- Two of these hold up the cross beam of a pipetting robot; 600 a year.
- Datum: top of the 8 mm base plate, at the post's centre.
- Base plate: two M8 screws from below, at x ±14.
- Beam: its end butts on the post's side, with two M8 threads at heights 412 and 448, 3 mm in front of centre. Its rail face is 20 mm in front of centre.
- Rear partition: 20 mm behind centre, M4 at heights 34, 244 and 464.
- Braces to the cabinet: two M4 at x ±14, on top, at height 480.
- Transport bracket on the front: four M4, 28 x 36 mm apart, centred at height 264.
- Between beam end and cabinet wall there are 94 mm.
- Load: 91 N up and a tilting moment of 46 N m from the beam.

Stiffness matters here, not strength. I take 6061 bar of 50 x 40 mm, sawn, finished at the ends to 480 mm, drilled and anodised. The 40 mm depth puts the front flush with the beam's rail face and the back on the partition, so neither needs a spacer.

Bending stress in the full section is 46,000 N mm / 13,300 mm³ = 3.5 MPa. Standing alone, the post would lean 0.23 mm at the beam's height. The braces on its top hold most of that back, hence the two threads there.

The beam's screws pass right through in 9 mm holes, so their heads are reached from outside. The foot threads are 23 mm deep: an M8 x 25 screw enters 17 mm after the plate. All other holes are M4, 10 mm deep, and one pattern serves left and right.

The part in CadQuery (millimetres):

```python
"""Post, drawn at the machine's y and z, with x from its own centre: the brief's datum lies at (0, 640, 126), front toward -y."""

import cadquery as cq

DECK = 126
BEAM_Y = 620
BEAM_Z = 556
BEAM_H = 100
POST = (50, 40)
BEAM_TOP = BEAM_Z + BEAM_H / 2
BEAM_BOLTS = [(BEAM_Y + 17, BEAM_Z + v) for v in (-18, 18)]
POST_BOLTS = (-14, 14)
POST_Y = BEAM_Y + POST[1] / 2
LOCK_Z = 390
LOCK_HOLES = (28, 36)
WALL_Y = BEAM_Y + POST[1]
PARTITION_Z = (160, 370, 590)

result = (
    cq.Workplane("XY", origin=(0, POST_Y, DECK))
    .box(POST[0], POST[1], BEAM_TOP - DECK, centered=(True, True, False))
    .copyWorkplane(cq.Workplane("YZ", origin=(POST[0] / 2, 0, 0)))
    .pushPoints(BEAM_BOLTS)
    .hole(9)
    .copyWorkplane(cq.Workplane("YX", origin=(0, POST_Y, DECK)))
    .pushPoints([(0, u) for u in POST_BOLTS])
    .hole(8, 23)
    .copyWorkplane(cq.Workplane("XY", origin=(0, POST_Y, BEAM_TOP)))
    .pushPoints([(u, 0) for u in POST_BOLTS])
    .hole(4, 10)
    .copyWorkplane(cq.Workplane("XZ", origin=(0, BEAM_Y, LOCK_Z)))
    .rarray(*LOCK_HOLES, 2, 2)
    .hole(4, 10)
    .copyWorkplane(cq.Workplane("ZX", origin=(0, WALL_Y, 0)))
    .pushPoints([(z, 0) for z in PARTITION_Z])
    .hole(4, 10)
)
```
